Motor shaft that also drives a worm wheel. 3,000 rpm, 2.8 N m peak, 5,000 a year; we have no thread grinder.

Places in mm from the gearbox flange, positive toward the gears:

- Wheel: bronze, 23 teeth, axis 31 from the shaft's at 43; cut for a single-start right-hand worm of 6.34 lead and 15.6 pitch diameter. Peak thrust 1.47 kN, either way.
- Bearings: 17 bore, -7 to 5, takes the thrust; 12 bore, -77 to -69; needle cup for a 10 journal, 61.5 to 71.5.
- Lip seal for 22, at 5.5 to 10.5, already fitted when the shaft enters from the motor side. Its free lip is 21.4.
- Magnet rotor: bore 15, -65 to -25, 5 mm key.
- Brake hub, -101 to -86, and magnet ring, -127 to -123: bore 12, 4 mm key.
- Hand wheel: 8 bore with a 1 mm flat, 10 long, ending at -143.5.

Cutting the worm on the motor shaft saves a coupling and a bearing. The worm decides the steel: 16MnCr5, case-hardened at that end, so hard flanks run on bronze. It is turned and the thread chased; the flanks are polished after hardening, since we can't grind them.

The shaft enters through the seal, so the worm may not exceed the free lip. At 19.4 mm it passes with 1 mm to spare per side. Behind it a 22 mm collar is the seal's track, with a 20° ramp to open the lip, and its other end is the shoulder for the thrust bearing. A circlip holds that bearing from behind.

Between collar and worm the neck is 10.4 mm, just under the 10.6 mm thread root, so the tool runs out freely. Toward the rear the diameters fall from 17 to 15, 12 and 8 mm, so each piece slides on over smaller seats. One long keyseat serves both brake and magnet ring.

The part in build123d (millimetres):

```python
"""Worm shaft. The motor shaft, with a right-hand single-start worm cut on it, hardened and polished."""

import math
from build123d import *

LEAD_IN, SMALL_LEAD_IN = 0.5, 0.3
CENTRE_DEPTH = 2.5  # 60 degree centre holes for grinding
DRAFT = 1
PRESS, SLIP = 0.01, 0.04  # on a shaft's diameter: k5 and a free fit
LAY = (43, 31)
PRESSURE_ANGLE = 20
WORM_MODULE = 2
WHEEL_TEETH = 23
LEAD_ANGLE = 7.5
WORM_CENTRES = LAY[1]
WHEEL_PITCH_D = WORM_MODULE * WHEEL_TEETH / math.cos(math.radians(LEAD_ANGLE))
WORM_PITCH_D = 2 * WORM_CENTRES - WHEEL_PITCH_D
WORM_LEAD = math.pi * WHEEL_PITCH_D / WHEEL_TEETH
WORM_D = 19.4
WORM_ROOT_D = 10.6
WORM_ROOT_W = WORM_LEAD / 2 - (WORM_PITCH_D - WORM_ROOT_D) * math.tan(math.radians(PRESSURE_ANGLE))
FRONT_BEARING, FRONT_BEARING_Z = (17, 40, 12), -7  # 6203
REAR_BEARING, REAR_BEARING_Z = (12, 28, 8), -77  # 6001
NEEDLE_BEARING, NEEDLE_Z = (10, 14, 10), 61.5  # HK 1010
WORM_SEAL = (22, 35, 5)
RAMP_ANGLE = 20
WORM_RAMP_L = 3.5
CIRCLIPS = {15: (14.3, 1, 19), 17: (16.2, 1, 21)}  # DIN 471, by shaft: groove, thickness, outside
CLIP_GROOVE_W = 1.1
STACK_Z = -65
STACK_L = 40
RING_Z = -127
BRAKE_Z = -85
STUB_D, STUB_END = 8, -143.5
STUB_FLAT, STUB_FLAT_L = 1, 10  # for the hand wheel
BRAKE_SEAT_D, ROTOR_SEAT_D, NECK_D, COLLAR_END, WORM_L = 12, 15, 10.4, 17, 24
WORM_FROM, WORM_TO = LAY[0] - WORM_L / 2, LAY[0] + WORM_L / 2
WORM_STEPS = [
    (STUB_D, STUB_END, RING_Z - 0.5),
    (BRAKE_SEAT_D - SLIP, RING_Z - 0.5, REAR_BEARING_Z - 1),  # a free fit for brake hub and magnet ring; at assembly it enters the rear bearing's housing 8 before the rotor's magnets reach the stator, and so guides the stator over them
    (REAR_BEARING[0] + PRESS, REAR_BEARING_Z - 1, REAR_BEARING_Z + REAR_BEARING[2]),
    (ROTOR_SEAT_D - SLIP, REAR_BEARING_Z + REAR_BEARING[2], STACK_Z + STACK_L),  # its face is 14.4 across; a 6001 asks for 14
    (FRONT_BEARING[0] + PRESS, STACK_Z + STACK_L, FRONT_BEARING_Z + FRONT_BEARING[2]),
    (WORM_SEAL[0], FRONT_BEARING_Z + FRONT_BEARING[2], COLLAR_END),
    (NECK_D, COLLAR_END, WORM_FROM),
    (WORM_D, WORM_FROM, WORM_TO),
    (NEEDLE_BEARING[0], WORM_TO, NEEDLE_Z + NEEDLE_BEARING[2]),
]
WORM_GROOVES = [(CIRCLIPS[15][0], STACK_Z - CLIP_GROOVE_W, CLIP_GROOVE_W), (CIRCLIPS[17][0], FRONT_BEARING_Z - CLIP_GROOVE_W, CLIP_GROOVE_W)]
ROTOR_KEY, BRAKE_KEY = (5, 5, 25, 3, STACK_Z + STACK_L / 2), (4, 4, 40, 2.5, BRAKE_Z - 21)  # the brake's key also clocks the encoder magnet


def lean(height, angle=DRAFT):
    return abs(height) * math.tan(math.radians(angle))


def radial(at=(0, 0), angle=0, frame=Plane.XY):
    """The plane of (radius, height) through a point of a frame."""
    return Plane(frame.location * Pos(*at) * Rot(0, 0, angle) * Rot(90, 0, 0))


def outline(corners, plane=Plane.XY):
    """A closed sketch through corners (u, v) or (u, v, radius)."""
    with BuildSketch(plane) as sketch:
        Polygon(*[corner[:2] for corner in corners], align=None)
        for u, v, *radius in corners:
            if any(radius):
                fillet(sketch.vertices().sort_by_distance((u, v, 0))[0], radius[0])
    return sketch.sketch


def turned(corners, at=(0, 0), frame=Plane.XY, mode=Mode.ADD):
    """Revolves a profile of (radius, height) about the upright through a point."""
    plane = radial(at, 200, frame)
    revolve(outline(corners, plane), Axis(plane.origin, plane.y_dir), mode=mode)


def sleeve(bore, d, z0, z1, mode=Mode.ADD):
    turned([(bore / 2, z0), (d / 2, z0), (d / 2, z1), (bore / 2, z1)], mode=mode)


def lead_in(d, neighbour):
    """A low shoulder takes a smaller chamfer, so that a face is left to stop on; a step between two fits is all chamfer."""
    return LEAD_IN if d - neighbour > 5.5 else min(SMALL_LEAD_IN, (d - neighbour) / 2)


def step_corners(steps):
    """The (radius, height) outline of a stepped shaft, with a lead-in on every outside corner."""
    corners, sizes = [], [0, *(step[0] for step in steps), 0]
    for (d, z0, z1), before, after in zip(steps, sizes, sizes[2:]):
        first, last = lead_in(d, before), lead_in(d, after)
        corners += [(d / 2 - first, z0), (d / 2, z0 + first)] if d > before else [(d / 2, z0)]
        corners += [(d / 2, z1 - last), (d / 2 - last, z1)] if d > after else [(d / 2, z1)]
    return [corner for corner, last in zip(corners, [(0, 0), *corners]) if math.dist(corner, last) > 0.001]


def stepped(steps, bore=0, grooves=()):
    """A turned shaft with its centre holes, or a hub with its bore; grooves are (diameter, from, width)."""
    z0, z1, r = steps[0][1], steps[-1][2], bore / 2
    mouth, depth = (r + LEAD_IN, LEAD_IN) if bore else (lean(CENTRE_DEPTH, 30), CENTRE_DEPTH)
    turned([*step_corners(steps), (mouth, z1), (r, z1 - depth), (r, z0 + depth), (mouth, z0)])
    for d, z, width in grooves:
        sleeve(d, d + 3, z, z + width, Mode.SUBTRACT)


def seal_ramp(d, end, length):
    """The cone that leads a lip onto its track; length runs from the end toward the track."""
    turned([(d / 2 - lean(length, RAMP_ANGLE), end), (d / 2 + 1, end), (d / 2 + 1, end + length), (d / 2, end + length)], mode=Mode.SUBTRACT)


def keyseat(key, shaft_d):
    width, height, length, depth, middle = key
    with BuildSketch(Plane.YZ.offset(shaft_d / 2 - depth)) as slot:
        with Locations((0, middle)):
            SlotOverall(length, width, rotation=90)
    return slot.sketch


root, over = WORM_ROOT_D / 2, WORM_D / 2 + 0.1
flank = lean(over - root, PRESSURE_ANGLE)
turns = 2 * math.ceil(WORM_L / WORM_LEAD / 2) + 2
first = LAY[0] - (turns / 2 + 0.25) * WORM_LEAD
with BuildPart() as groove:
    with BuildLine():
        Helix(WORM_LEAD, WORM_LEAD, root)
    half = WORM_ROOT_W / 2
    sweep(outline([(root, -half), (over, -half - flank), (over, half + flank), (root, half)], Plane.XZ), is_frenet=True)
with BuildPart() as shaft:
    stepped(WORM_STEPS, grooves=WORM_GROOVES)
    seal_ramp(WORM_SEAL[0], COLLAR_END, -WORM_RAMP_L)
    for turn in range(turns):
        with Locations((0, 0, first + turn * WORM_LEAD)):
            add(groove.part, mode=Mode.SUBTRACT)
    for key, d in ((ROTOR_KEY, ROTOR_SEAT_D), (BRAKE_KEY, BRAKE_SEAT_D)):
        extrude(keyseat(key, d), key[1], mode=Mode.SUBTRACT)
    with Locations((STUB_D / 2, 0, STUB_END)):
        Box(2 * STUB_FLAT, STUB_D, 2 * STUB_FLAT_L, mode=Mode.SUBTRACT)

result = shaft.part
```
